- Fixes the output of a wrist reducer to a robot's forearm beam and carries the outer end of the reducer's input shaft.
- Datum: the beam's outer face, on the bend axis; plus is outward.
- Beam: 8 mm thick, 71 mm bore, eight M4 threads on 80 mm.
- Reducer output: face at −10 mm, 54 mm bore, twelve M3 threads on 62 mm.
- Input shaft: 8 mm, in a 608 bearing (22 x 7) whose outer face lies at +4 mm; inside it an 11 mm collar, then a 32 mm disc from −15 to −10 mm.
- A belt pulley turns outside it: a 16 mm hub from +5.5 mm, then a 26 mm flange from +11 mm.
- Torque through the joint: 51 N m peak.
- It goes in from outside. Dry, closed belt room.
- Build rate: 4,000 a year.

One piece has to line up beam, reducer and input bearing, so concentric steps matter most. That makes it a lathe part, in 6061-T6 for low weight near the wrist.

From outside in, there is an 88 mm flange, 4 mm thick, then a 71 mm spigot through the beam, then a 54 mm spigot that enters the reducer by 2 mm. The 71 mm spigot is 10 mm long, so it bears on the reducer's face just as the flange meets the beam.

Twelve M3 screws at about 2 kN each hold 12 × 2 kN × 0.031 m × 0.15 = 110 N m by friction, twice the peak. Eight M4 screws hold the flange to the beam.

The bearing sits in a 7 mm deep seat with 0.01 mm of grip. Two M3 threads take washers that overlap its outer ring. Behind it the bore narrows to 19 mm and then opens to 36 mm, which clears the shaft's disc by 2 mm a side.

The model, in CadQuery:

```python
"""J5 reducer cap."""

import math
import cadquery as cq

LEAD_IN = 0.5
PLAY = 0.04  # comes off every pilot
GRIP = 0.01  # N7 seats for the outer rings of the small bearings
PITCH = {3: 0.5}
CLEAR = {3: 3.4, 4: 4.5}
PULLEY_BEARING = (8, 12.5, 22, 7)  # 608: bore, split, outside, width
PULLEY_SEAT = PULLEY_BEARING[2] - GRIP
PULLEY_LIFT = 4
CAP_PILOT, CAP_D, CAP_CIRCLE = 71, 88, 80
KEEPER_CIRCLE = 29
BEND_HUB_CIRCLE = 62
BEND_BORE = 54
BEARING_FLOOR = PULLEY_LIFT - PULLEY_BEARING[3]

# The lathe piece in (r, z), with every outer corner chamfered
bend_r, pilot_r, cap_r, seat_r = (BEND_BORE - PLAY) / 2, (CAP_PILOT - PLAY) / 2, CAP_D / 2, PULLEY_SEAT / 2
profile = [
    (bend_r - LEAD_IN, -12),
    (bend_r, -12 + LEAD_IN),
    (bend_r, -10),
    (pilot_r - LEAD_IN, -10),
    (pilot_r, -10 + LEAD_IN),
    (pilot_r, 0),
    (cap_r - LEAD_IN, 0),
    (cap_r, LEAD_IN),
    (cap_r, 4 - LEAD_IN),
    (cap_r - LEAD_IN, 4),
    (seat_r + LEAD_IN, 4),
    (seat_r, 4 - LEAD_IN),
    (seat_r, BEARING_FLOOR),
    (9.5 + LEAD_IN, BEARING_FLOOR),
    (9.5, BEARING_FLOOR - LEAD_IN),
    (9.5, -9 + LEAD_IN),
    (9.5 + LEAD_IN, -9),
    (18, -9),
    (18, -12 + LEAD_IN),
    (18 + LEAD_IN, -12),
]
piece = cq.Workplane("XZ").polyline(profile).close().revolve(360, (0, 0, 0), (0, 1, 0))

# beam screws, then reducer screws
piece = (
    piece.copyWorkplane(cq.Workplane("XY", origin=(0, 0, 4)))
    .polarArray(CAP_CIRCLE / 2, 180 / 8, 360, 8)
    .hole(CLEAR[4])
    .polarArray(BEND_HUB_CIRCLE / 2, 180 / 12, 360, 12)
    .hole(CLEAR[3])
)

# keepers: M3, with the core drilled deeper than the thread
depth = 6.5
core_depth = depth + 2 * PITCH[3]
core = (3 - PITCH[3]) / 2
point = core * math.tan(math.radians(20))
keeper = (
    cq.Workplane("XZ")
    .polyline([(0, -core_depth - point), (core, -core_depth), (core, -depth), (1.5, -depth), (1.5, 0), (0, 0)])
    .close()
    .revolve(360, (0, 0, 0), (0, 1, 0))
)
for y in (KEEPER_CIRCLE / 2, -KEEPER_CIRCLE / 2):
    piece = piece.cut(keeper.translate((0, y, 4)))

result = piece
```
